- Holds a round sensor board square and central over a magnet on the end of a motor shaft. One per motor, 60,000 a year.
- Datum: machined face of the aluminium end shield, z positive towards the board. The shield has a 25 mm hole on the shaft axis and M2.5 threads at 18.5 mm radius, at 60°, 195° and 300°.
- Board: 44 mm diameter, 1.2 mm thick, underside at z 4.5, with matching 2.7 mm holes and components on both faces.
- The magnet's face is at z 2.3 on a 10 mm nose. Its hub has a 17 mm hexagon ending at z −1.5. Both turn at up to 6,000 rpm.
- A steel cup of 48.6 mm bore comes down round the outside.
- Sensor and magnet axes should agree within about 0.3 mm.
- About 92 °C.

Centring decides this part. M2.5 screws in 2.7 mm holes let the board shift only 0.1 mm each way, but they centre it on the threads, which may themselves lie off the axis. So the carrier also locates on turned metal and the board locates in the carrier. A skirt reaches 2 mm into the shield's hole with 0.07 mm radial play. A rim round the board leaves about 0.18 mm, so the two add up to 0.25 mm. As drawn, that is the most the board can be off, wherever the threads lie; with true threads the screws hold it closer, to about 0.1 mm.

It is moulded in PBT-GF30, which is non-magnetic, insulates the board's underside and holds its size at 92 °C.

Floor and rim are about 1.5 mm thick. Three bosses, joined to the rim, set the board at 4.5 mm, and the screws pass through them into the shield, so the plastic is only squeezed. The open middle clears the hexagon's corners by 1.2 mm. The 47.2 mm outside leaves 0.7 mm to the cup all round.

The part in CadQuery (millimetres):

```python
"""Encoder carrier."""

from math import cos, radians, sin
import cadquery as cq

HUB_HOLE_D = 25
CARRIER_H = 4.5
CARRIER_D = 47.2
CARRIER_WALL = 1.5
BOARD_T = 1.2
BOARD_SCREW_R, BOARD_SCREW_ANGLES, BOARD_HOLE = 18.5, (60, 195, 300), 2.7  # uneven, so that it fits one way


def polar(r, angle):
    return r * cos(radians(angle)), r * sin(radians(angle))


BOARD_SCREWS = [polar(BOARD_SCREW_R, a) for a in BOARD_SCREW_ANGLES]

outer, pilot, wall, top = CARRIER_D / 2, HUB_HOLE_D / 2 - 0.07, CARRIER_WALL, CARRIER_H + BOARD_T - 0.2
carrier = (
    cq.Workplane("XZ")
    .polyline([(pilot - wall + 0.1, -2), (pilot - 0.4, -2), (pilot - 0.03, -1.5), (pilot, 0), (outer, 0), (outer - 0.06, top - 0.4),
               (outer - 0.4, top), (outer - wall + 0.1, top), (outer - wall, wall), (pilot - wall, wall)])
    .close()
    .revolve(360, (0, 0, 0), (0, 1, 0))
    .edges("%CIRCLE")
    .filter(lambda e: abs(e.Center().z - wall) < 0.01 and e.radius() > pilot)
    .fillet(0.6)
)

boss = (
    cq.Workplane("XY")
    .moveTo(BOARD_SCREW_R, 2.7)
    .threePointArc((BOARD_SCREW_R - 2.7, 0), (BOARD_SCREW_R, -2.7))
    .lineTo(outer - wall / 2, -2.7)
    .lineTo(outer - wall / 2, 2.7)
    .close()
    .extrude(CARRIER_H, taper=1)
)
for a in BOARD_SCREW_ANGLES:
    carrier = carrier.union(boss.rotate((0, 0, 0), (0, 0, 1), a))

holes = cq.Workplane("XY").pushPoints(BOARD_SCREWS).circle(BOARD_HOLE / 2).extrude(CARRIER_H, taper=-1)

result = carrier.cut(holes)
```
